Plastic pads guide a sliding boom in the mouth of a fixed one. Parts in front of the mouth must keep the pads in. The datum is the boom's axis.

- Sliding tube: 90 mm wide, 150 mm high.
- Fixed tube: inner faces 52 mm to each side of the axis and 82 mm above and below. It ends 12 mm behind the mounting face.
- Four pads, one per face, each 58 mm wide and passing forward out of the mouth. Each has a lug 44 mm wide ahead of the tube's end, standing 7 mm outward from the inner face.
- Mounting face: two bars, 60 to 72 mm from the axis on each side.
- Drag on one pad: up to 4 kN forward.
- An 85 mm cylinder passes above, its underside 110 mm from the axis.
- Pads must be replaceable with the sliding tube in place.
- 300 a year, two per machine.

A closed frame could not come off past the sliding tube, so it is split at mid-height into two equal halves. One laser-cut piece of 12 mm S355 serves above and below.

The opening clears the sliding tube by 2 mm. Notches 58.6 mm wide let the pads through and guide them. Beyond the notch the plate starts 82.5 mm from the axis, so its back covers 6.5 mm of each lug.

Four 6.6 mm holes take M6 screws into the side bars. Between them the narrowest strip is 17.5 mm high. With 4 kN on the lug it sees 2,000 × 55 = 110 Nm, or about 260 MPa, which S355 still bears.

A hollow 10 mm deep in the outer edge brings the plate down to 100 mm there, which leaves the cylinder 10 mm. Without it they would all but touch.

The part in build123d (millimetres):

```python
"""Pad keeper. Half of a frame round the inner boom. Its notches guide the mouth pads, and its back traps their lugs."""

import math
from build123d import *

THICK = 20
MEDIUM = 12
CLEAR = {3: 3.4, 4: 4.5, 6: 6.6, 8: 9, 10: 11, 12: 13.5, 16: 17.5, 20: 22}
OUTER_HIGH, OUTER_WIDE, BOOM_WALL = 180, 120, 8
MOUTH = 1250
BOOM_GRIP = OUTER_WIDE + 2 * MEDIUM
PAD_X = 1188
MOUTH_PAD = (2 * (MOUTH - PAD_X), 58)
KEEPER_HALF, KEEPER_SCREW_Z = OUTER_HIGH / 2 + THICK, (45, 88)  # from the boom's axis
KEEPER_RELIEF = (40, 10)  # half width and depth of the hollow that the tilt cylinder sinks into
INNER_HIGH, INNER_WIDE = 150, 90


def sin(a):
    return math.sin(math.radians(a))


def cos(a):
    return math.cos(math.radians(a))


SIDES = (-1, 1)  # right, left


def outline(*corners):
    """A polygon; a corner (x, y, r) is rounded."""
    runs = []
    for k, corner in enumerate(corners):
        p, a, b = (Vector(*q[:2]) for q in (corner, corners[k - 1], corners[(k + 1) % len(corners)]))
        if len(corner) == 2:
            runs.append([p])
            continue
        u, v = (a - p).normalized(), (b - p).normalized()
        half, r = u.get_angle(v) / 2, corner[2]
        runs.append([p + u * r * cos(half) / sin(half), p + (u + v).normalized() * (r / sin(half) - r), p + v * r * cos(half) / sin(half)])
    return closed(runs)


def closed(runs):
    """A face from corners (one point) and arcs (three points), joined by straights."""
    edges = []
    for run, following in zip(runs, runs[1:] + runs[:1]):
        run, following = [Vector(p) for p in run], Vector(following[0])
        if len(run) == 3:
            edges.append(Edge.make_three_point_arc(*run))
        if (run[-1] - following).length > 1e-6:
            edges.append(Edge.make_line(run[-1], following))
    face = Face(Wire(edges))
    return face if face.normal_at().Z > 0 else -face


def holes(d, places):
    """Through holes; a tapped one is drawn at its thread's diameter."""
    with Locations(*places):
        Hole(d / 2)


KEEPER_Y = (OUTER_WIDE + MEDIUM) / 2
KEEPER_SCREWS = [(s * KEEPER_Y, z) for s in SIDES for z in KEEPER_SCREW_Z]

side, top, pad, split = INNER_WIDE / 2 + 2, INNER_HIGH / 2 + 2, MOUTH_PAD[1] / 2 + 0.3, 0.5
wide, high = (size / 2 - BOOM_WALL + 0.5 for size in (OUTER_WIDE, OUTER_HIGH))
half = [(pad, high), (pad, top), (side, top, 10), (side, pad), (wide, pad), (wide, split), (BOOM_GRIP / 2 + 4, split), (BOOM_GRIP / 2 + 4, KEEPER_HALF, 15),
        (sum(KEEPER_RELIEF), KEEPER_HALF, 10), (KEEPER_RELIEF[0], KEEPER_HALF - KEEPER_RELIEF[1], 10)]
with BuildPart() as plate:
    extrude(outline(*half, *[(-y, *rest) for y, *rest in half[::-1]]), amount=MEDIUM)
    holes(CLEAR[6], KEEPER_SCREWS)

result = plate.part
```
